Cover the hard shell of a 43 mm cat ball so that it grips the floor, knocks softly on furniture and keeps hair and drool out of the seam at its equator. The shell is a sphere of radius 20.5 mm. Measured forward from its centre, a groove for the cover's edge starts at z = 12.6 with a floor of radius 20.1. It runs in to radius 14 at z = 14.7, beneath the rim of an exposed ring that begins at radius 14.75. The outside should continue the ring's sphere. Cats bite it with 60 N and hook it with their claws, and it is put on by hand, 300,000 times a year.

It must stretch over a finished ball and then hold by itself, which calls for silicone. The mouth opens from radius 14 to 20.5 on the way, a stretch of 46 %.

The bore is moulded at radius 20.25, so the skin sits 1.2 % stretched and grips the shell. That thins a wall by only 2 %, so an outside moulded at the ring's 21.5 would come to radius 21.72 on the ball and stand 0.22 mm proud of the ring's sphere behind the lip. The outside is therefore moulded at radius 21.27, and the stretch brings it out to 21.5. Only the lip, which isn't stretched, is moulded at 21.5. The wall is moulded 1.02 mm thick, with 0.72 mm under the grooves and 0.61 mm under the foremost, where the bore widens towards the lip. It is closed at the far pole and leaves one edge to guard. That edge is a lip which follows the groove and ends 0.75 mm under the ring's rim, where a claw finds nothing to lift.

Seven shallow grooves, 0.3 mm deep and evenly spaced about the equator, run round the outside with soft blended edges. The foremost also takes up the outside's rise to the lip, and comes out 0.4 mm deep on the ball. The skin is compression moulded round a loose ball core and peeled off by hand. It stretches as easily there as in assembly, so the narrow mouth needs no split core.

CAD program (CadQuery, mm):

```python
"""Skin."""

import math
import cadquery as cq

BALL_R = 43 / 2
RING_R = 29.5 / 2
GROOVES, GROOVE_STEP = 7, 11.5  # degrees of latitude apart, evenly about the equator
GROOVE_R, GROOVE_DEPTH, GROOVE_BLEND = 4, 0.3, 2
SEAM_BLEND = 0.15
SHELL_R = 20.5
SKIN_GRIP = 0.25  # the skin's bore is moulded and drawn so far into the shell, so it is stretched on by 1.2 %
SKIN_R = 21.27  # the skin's outside as moulded; the stretch brings it out to the ring's sphere
LIP_FLOOR_R, LIP_LEDGE_Z, LIP_BLEND = 20.1, 12.6, 0.1  # groove for the skin's lip
TUCK_R, TUCK_Z = 14, 14.7  # the lip runs on under the ring's rim, where no claw gets beneath it


def on_ball(ball_r, r):
    """The point (r, z) of a sphere's front half that lies r from the axis."""
    return (r, math.sqrt(ball_r**2 - r**2))


def at_height(ball_r, z):
    """The point (r, z) of a sphere that lies z before its centre."""
    return on_ball(ball_r, z)[::-1]


def lip_line():
    """Where skin and front shell meet behind the ring: down the ring's rim, in under it, along the groove's floor and out over its ledge."""
    return [on_ball(BALL_R, RING_R), (RING_R, TUCK_Z), (TUCK_R, TUCK_Z), on_ball(LIP_FLOOR_R, TUCK_R), at_height(LIP_FLOOR_R, LIP_LEDGE_Z), at_height(SHELL_R, LIP_LEDGE_Z)]


def corners(*points):
    """A filter for the corners of a section at the given points."""
    return lambda v: any(math.hypot(v.X - x, v.Y - y) < 0.001 for x, y in points)


lip, bore = lip_line(), SHELL_R - SKIN_GRIP
grip = at_height(bore, LIP_LEDGE_Z - 2)
rise = [at_height(r, LIP_LEDGE_Z) for r in (SKIN_R, BALL_R)]  # out to the unstretched lip; the foremost groove swallows this step
outline = (
    cq.Workplane()
    .moveTo(0, -SKIN_R)
    .threePointArc((SKIN_R, 0), rise[0])  # smooth, closed far pole
    .lineTo(*rise[1])
    .threePointArc(at_height(BALL_R, (LIP_LEDGE_Z + TUCK_Z) / 2), lip[0])
)
for point in lip[1:] + [grip]:
    outline = outline.lineTo(*point)
outline = outline.threePointArc((bore, 0), (0, -bore)).close()

groove_ring = SKIN_R + GROOVE_R - GROOVE_DEPTH
latitudes = [math.radians(GROOVE_STEP * (i - (GROOVES - 1) / 2)) for i in range(GROOVES)]
section = (
    cq.Sketch()
    .face(outline.val())
    .push([(groove_ring * math.cos(a), groove_ring * math.sin(a)) for a in latitudes])
    .circle(GROOVE_R, mode="s")
    .reset()
    .vertices()
    .filter(lambda v: v.X > RING_R + 1 and math.hypot(v.X, v.Y) > SKIN_R - 0.001)
    .fillet(GROOVE_BLEND)
    .reset()
    .vertices()
    .filter(corners(*lip[1:]))
    .fillet(LIP_BLEND)
    .reset()
    .vertices()
    .filter(corners(lip[0]))
    .fillet(SEAM_BLEND)
    .reset()
)

result = cq.Workplane("XZ").placeSketch(section).revolve(360, (0, 0, 0), (0, 1, 0))
```
